In a spring balancer a rod of 38.1 mm pulls this piece down a barrel honed to 229 mm, and so squeezes two nested coil springs below it. The inner spring, 150 mm outside and 116 inside, ends level with the rod's upper end, which has an M20 thread; the outer one, 212 and 164 mm, ends 12 mm higher; they push with up to 7 and 14 kN, over a stroke of up to 300 mm. Two jacking screws, 88 mm from the axis, press on its top during service, a guide strip of 20 x 2.5 mm keeps it off the barrel's wall, and 300 a year are built.

Everything here is round and concentric, so it is turned from S235. Two steps, 162 and 114 mm across and 12 mm high each, centre the springs with 1 mm of play all round.

The rod enters from below and stops against a 20 mm web, and an M20 screw from above pulls the two together. All 21 kN pass under that screw's head: 21,000 / (π x 30 x 20) = 11 MPa of shear in the web. A recess of 132 mm sinks the 20 mm head below the top, and the rim left round it takes the jacking screws.

The body is 227.4 mm, 0.8 mm clear of the barrel, so only the strip in its groove touches. Four 20 mm holes let air pass; without them the piston would pump against the barrel's closed lower end. It is zinc-plated.

CAD program (CadQuery, mm):

```python
"""Piston."""

import cadquery as cq

PLAY, LEAD_IN = 0.05, 0.8
BARREL_BORE = 229
ROD_D = 38.1
PISTON_D, PISTON_T, GUIDE_BAND = 227.4, 30, (2.5, 20)
SPRING_STEP = 12
OUTER_SPRING, INNER_SPRING = (212, 24, 11.5, 742), (150, 17, 16, 718)

OUTER_SPIGOT, INNER_SPIGOT = (outside / 2 - wire - 1 for outside, wire, _, _ in (OUTER_SPRING, INNER_SPRING))
BAND_R = BARREL_BORE / 2 - 0.1
BAND_GROOVE = (BAND_R - GUIDE_BAND[0], (PISTON_T - GUIDE_BAND[1]) / 2, (PISTON_T + GUIDE_BAND[1]) / 2)
PISTON_WEB = 20  # between the rod's end and its screw's head
PISTON_SECTION = [(ROD_D / 2 + PLAY, -2 * SPRING_STEP), (INNER_SPIGOT, -2 * SPRING_STEP), (INNER_SPIGOT, -SPRING_STEP), (OUTER_SPIGOT, -SPRING_STEP), (OUTER_SPIGOT, 0), (PISTON_D / 2, 0),
                  (PISTON_D / 2, PISTON_T), (66, PISTON_T), (66, PISTON_WEB - SPRING_STEP), (11, PISTON_WEB - SPRING_STEP), (11, -SPRING_STEP), (ROD_D / 2 + PLAY, -SPRING_STEP)]
INSIDE_CORNERS = [PISTON_SECTION[k] for k in (2, 4, 8, 11)]  # these stay sharp


def is_outer_corner(edge):
    r, z = edge.radius(), edge.Center().z
    return all(abs(r - cr) + abs(z - cz) > 0.01 for cr, cz in INSIDE_CORNERS)


piston = (
    cq.Workplane("XZ")
    .polyline(PISTON_SECTION)
    .close()
    .revolve(360, (0, 0), (0, 1))
    .edges("%CIRCLE")
    .filter(is_outer_corner)
    .chamfer(LEAD_IN)
)

# Groove for the guide band
groove = (
    cq.Workplane("XY", origin=(0, 0, BAND_GROOVE[1]))
    .circle(PISTON_D)
    .circle(BAND_GROOVE[0])
    .extrude(BAND_GROOVE[2] - BAND_GROOVE[1])
)
piston = piston.cut(groove)

# Air passes from one side to the other.
piston = piston.faces("<Z").workplane(origin=(0, 0, 0)).polarArray(40, 0, 360, 4).hole(20)

result = piston
```
